Supports the free end of a floor robot's brush roller, and comes out with the roller for cleaning.

- Datum: the roller's axis.
- Bearing: 3 x 7 x 3 mm ball bearing on the roller's 3 mm pin, which stands 0.6 mm beyond it.
- Housing slot, open downward: 14.4 mm wide at 7 mm above the axis, where a rib stops the cap, widening to 14.8 mm at the bottom.
- A removable guard closes the slot 11.5 mm below the axis.
- Between the housing's end wall and the roller's flange there is about 7.1 mm.
- Load about 3 N at peak, at 1,050 rpm, in dust and hair.
- 60,000 a year.

Dust and hair get at this bearing first, so the cap is closed behind it. A 6.96 mm bore presses onto the 7 mm bearing. Behind it a 5.4 mm relief, 1.5 mm deep, keeps the pin's end and the turning inner ring off the plastic, and a 1.5 mm wall shuts the back. The side toward the roller stays open, about 1 mm from the flange. Only the bearing's own shields keep dust out there, so it must be ordered shielded (683 ZZ), and hair that winds on the pin has to be picked out at cleaning.

The plate is 14 mm wide and 3 mm thick. It reaches from 7 mm above the axis to 11.5 mm below, so the rib above and the guard below trap it without a screw. Its flat sides stop it turning, and the small side play lets it drop out with the roller.

An 11.2 mm boss round the bearing brings the depth to 6 mm, about 1 mm less than the room. Acetal slides easily in the slot and has enough give for a light press fit. A plain two-plate mould forms it.

CAD program (build123d, mm):

```python
"""Bearing cap. The roller's axis is x = y = 0; y points down, and z from the closed back toward the roller."""

import math
from build123d import *

ADD = Mode.ADD
CUT = Mode.SUBTRACT
DRAFT = 0.6
ROLLER = (-24, 20)
CAP_W = 14
CAP_Z = 27
GUARD_Z1 = 8.5


def disc(r, at=(0, 0)):
    with BuildSketch() as s:
        with Locations(at):
            Circle(r)
    return s.sketch


def poly(points, r=0):
    turn = sum(a[0] * b[1] - a[1] * b[0] for a, b in zip(points, [*points[1:], points[0]]))
    with BuildSketch() as s:
        Polygon(*(points if turn > 0 else points[::-1]), align=None)
        if r:
            fillet(s.vertices(), r)
    return s.sketch


def rect(x0, x1, y0, y1, r=0):
    return poly([(x0, y0), (x1, y0), (x1, y1), (x0, y1)], r)


def rise(outline, z0, z1, mode=ADD, taper=DRAFT, on=Plane.XY):
    """Extrudes an outline from z0 to z1 of a plane; it narrows by the draft on the way."""
    way = on.z_dir * math.copysign(1, z1 - z0)
    base, features = on.offset(z0), []
    for face in outline.faces():
        with BuildPart(mode=Mode.PRIVATE) as feature:
            extrude(base.location * face, abs(z1 - z0), dir=way)
            if taper:
                draft([f for f in feature.faces() if abs(f.normal_at().dot(way)) < 0.5], Plane(base.origin, z_dir=way), taper)
        features.append(feature.part)
    add(features, mode=mode)


def slab(outline, z0, z1, mode=ADD, on=Plane.XY):
    """A plate, hole or seat that needs no draft."""
    rise(outline, z0, z1, mode, 0, on)


outline = rect(-CAP_W / 2, CAP_W / 2, ROLLER[1] - CAP_Z, ROLLER[1] - GUARD_Z1, 1.5)
with BuildPart() as p:
    slab(outline, 0, 3)
    rise(disc(5.6), 3, 6)
    slab(disc(3.48), 3, 6, CUT)  # ball bearing 683
    slab(disc(2.7), 1.5, 3, CUT)

result = p.part
```
